A small carrier's front axle is a beam that rocks on a lengthwise pin, and one upright support at each end holds that pin above the floor plate. The pin's axis lies 124.1 mm above the plate; its end is 14.97 mm in diameter and 15 mm long, with a shoulder behind it and an M8 thread for a screw and a 21 mm washer. The plate has M8 threads 95 mm to either side of the axis, and ribs stand on it 122 mm out. An 80 mm square motor passes below the pin, from 7 to 87 mm above the plate. The vehicle's frame hangs on the pin, which in a hard stop pushes the two supports upward with 3.4 kN, 30 mm behind the middle between them. They stand 86.5 mm apart, so the rear one takes 2.9 kN; 400 are needed a year.

The motor fills the place where a simple post would stand, so the support becomes an arch with a foot on each side. I cut it by laser from 15.88 mm S235 and then machine its feet and holes, since these set the pin's height.

The plate is 0.9 mm thicker than the pin's end is long, so the washer presses the arch against the shoulder and not the pin against the washer.

The opening is 96 mm wide at the top and splays to 128 mm at the feet, which leaves at least 8 mm beside the motor. The legs are about 20 mm wide. The pin lifts the arch, so the feet's screws hold the load, 1,450 N each, and the leg sees 1,450 N × 36 mm / 1,145 mm³ = 46 MPa. Even if a foot pries on its outer toe, 11 mm beyond the screw and 33 mm from the leg, the screw sees 1,450 N × 33 mm / 11 mm = 4.4 kN; a tightened M8 of class 8.8 clamps with some 16 kN.

The feet are 22 mm high and end 106 mm out, 16 mm short of the ribs. Their M8 screws go in from above.

The model, in build123d:

```python
"""Beam arch. The origin is on the pin's axis, in the middle of the thickness, and y points up."""

from build123d import *

T_PLATE = 7.94
T_ARM = 15.88
CLEARANCE = {3: 3.4, 4: 4.5, 5: 5.5, 6: 6.6, 8: 9, 10: 11}  # ISO 273 medium
GROUND = 35
FLOOR = GROUND + T_PLATE
CASTOR_H = 105
BEAM_Z = 167
MOTOR_WAY_X = 48
MOTOR_WAY_Z = 136
BEAM_PIN_END = 15
ARCH_LEG, ARCH_SPLAY, ARCH_CROWN, ARCH_EAR_H, ARCH_TOE, ARCH_SCREW_X = 18, 16, 20, 22, 106, 95
SIDES = (1, -1)


def about_pin(side):
    """The whole outline from its right half, whose heights are measured from the ground, 42.94 mm below the plate's top."""
    return [(x, z - BEAM_Z) for x, z in side] + [(-x, z - BEAM_Z) for x, z in side[::-1]]


def arch_outline(stock=0):
    """stock lies under the feet."""
    foot, ear, inner = FLOOR - stock, FLOOR + ARCH_EAR_H, MOTOR_WAY_X + ARCH_SPLAY
    side = [(MOTOR_WAY_X, MOTOR_WAY_Z), (inner, FLOOR + ARCH_EAR_H / 2), (inner, foot), (ARCH_TOE, foot), (ARCH_TOE, ear), (inner + ARCH_LEG, ear),
            (MOTOR_WAY_X + ARCH_LEG, MOTOR_WAY_Z + ARCH_LEG), (ARCH_CROWN / 2, BEAM_Z + ARCH_CROWN)]
    with BuildSketch() as outline:
        Polygon(*about_pin(side), align=None)
        fillet([v for v in outline.vertices() if v.Y > CASTOR_H - BEAM_Z], 8)
        fillet([v for v in outline.vertices() if abs(v.Y + BEAM_Z - ear) < 0.01], 3)
    return outline.sketch


with BuildPart() as arch:
    extrude(arch_outline(), T_ARM / 2, both=True)
    Hole(BEAM_PIN_END / 2)
    with Locations([Pos(side * ARCH_SCREW_X, FLOOR - BEAM_Z) * Rot(90, 0, 0) for side in SIDES]):
        Hole(CLEARANCE[8] / 2, ARCH_EAR_H + 1)

result = arch.part
```
